This is the rear leg of a desk's end frame, used indoors; 30,000 are needed a year. Heights are from the floor. A levelling foot's insert closes the leg's lower end at 11 mm, reaches 25 mm inside and grips square bores of 17.1 to 18.1 mm, while a 20 mm square top bar meets the leg in a flush corner at 747 mm. Three 20 mm square rails are each held by an M6 bolt right through the leg: two run along the desk, at 125 and 737 mm, and one runs forward at 145 mm. The upper rail may settle 0.3 mm at most, and the others need room to line up. The leg carries 300 N downward and a 100 N push toward the front or rear at its top.

The sideways push settles the section. Ignoring the forward rail, the floor's 100 N reaction acts 727 mm below the underside of the corner, which makes 72.7 N m. A 20 x 20 x 1.2 mm tube has a section modulus of 507 mm³, so it sees 143 MPa; S235 steel yields at 235. The bore is 17.6 mm, in the middle of the insert's range.

The leg is sawn 736 mm long, square at the foot and mitred at the top, for a welded corner with no open tube end. Its long side faces the rear. The upper hole lies on the mitre, so half of it is in the leg; it is drilled after welding.

That hole is 6.6 mm, which lets an M6 bolt drop 0.3 mm. The lower two are 8 mm, for easy alignment. They cross at right angles 20 mm apart, so 14 mm remains between the bolt shanks. Powder coat protects the steel.

The model, in CadQuery:

```python
"""End rear leg, lying along X: x is the height from the floor, and +Z faces the desk's rear."""

import cadquery as cq

BOARD = 15
TOP_Z = 762
TUBE, HOLE = 20, 8
WALL = 1.2
TUBE_R = 2
HALF, BORE = TUBE / 2, TUBE - 2 * WALL
M6_CLEAR = 6.6
FRAME_Z = TOP_Z - BOARD
RAIL_Z = FRAME_Z - HALF
CROSSBAR_Z = 145
LOW_RAIL_Z = 125
FOOT_H = 8
FLANGE = 3
LEG_Z = FOOT_H + FLANGE


def tube_blank(size, radius):
    return (
        cq.Workplane("YZ", origin=(LEG_Z, 0, 0))
        .rect(size, size)
        .extrude(FRAME_Z - LEG_Z)
        .edges("|X")
        .fillet(radius)
    )


def cross_hole(plane, x, diameter):
    return cq.Workplane(plane).center(x, 0).circle(diameter / 2).extrude(TUBE, both=True)


mitre = (
    cq.Workplane("XZ")
    .polyline([(LEG_Z, -HALF), (FRAME_Z - TUBE, -HALF), (FRAME_Z, HALF), (LEG_Z, HALF)])
    .close()
    .extrude(TUBE, both=True)
)

result = (
    tube_blank(TUBE, TUBE_R)
    .cut(tube_blank(BORE, TUBE_R - WALL))
    .intersect(mitre)
    .cut(cross_hole("XZ", LOW_RAIL_Z, HOLE))
    .cut(cross_hole("XZ", RAIL_Z, M6_CLEAR))
    .cut(cross_hole("XY", CROSSBAR_Z, HOLE))
)
```
